A drone's flight controller, 27 g with its fittings, rides on four gel dampers of 0.4 N/mm each, and the rotors shake the frame at 37 to 42 Hz. Design the piece between dampers and board that brings the swinging frequency down to about 20 Hz. Dampers (8 mm across, below) and spacers (6 mm, above) share four M3 screws at (±22.5, ±22.5) mm from the centre. The piece must stay within the board's 64 mm square. It works outdoors from -10 to +50 °C; 100 are needed a year.

On 1.6 N/mm, 27 g alone would swing at √(1,600/0.027)/2π = 39 Hz, right at the rotors' speed. For 20 Hz the whole must weigh 100 g, so this piece has to supply 73 g.

Steel does that in little height: a 56 mm square, 3 mm thick, comes to 73 g. Aluminium of the same outline would be almost 9 mm thick. I choose 304 because it needs no coating. The square is laser cut with 5 mm corners and four 3.4 mm clearance holes, then tumbled, so that no sharp edge touches the leads. It stays 4 mm inside the board's edge all round.

The model, in OpenSCAD:

```openscad
// Controller weight. With it the flight controller weighs 100 g, and swings at 20 Hz on its dampers.

$fn = 96;

eps = 0.01;

clear_m3 = 3.4;
flight_pitch = 45;
flight_weight = [56, 3];
flight_screws = [for (x = [-1, 1], y = [-1, 1]) [x * flight_pitch / 2, y * flight_pitch / 2]];

side = flight_weight[0];
thickness = flight_weight[1];
corner_radius = 5;

module rounded_square(size, r) {
    offset(r = r)
        square(size - 2 * r, center = true);
}

difference() {
    linear_extrude(height = thickness)
        rounded_square(side, corner_radius);

    for (p = flight_screws)
        translate([p[0], p[1], -eps])
            cylinder(h = thickness + 2 * eps, d = clear_m3);
}
```
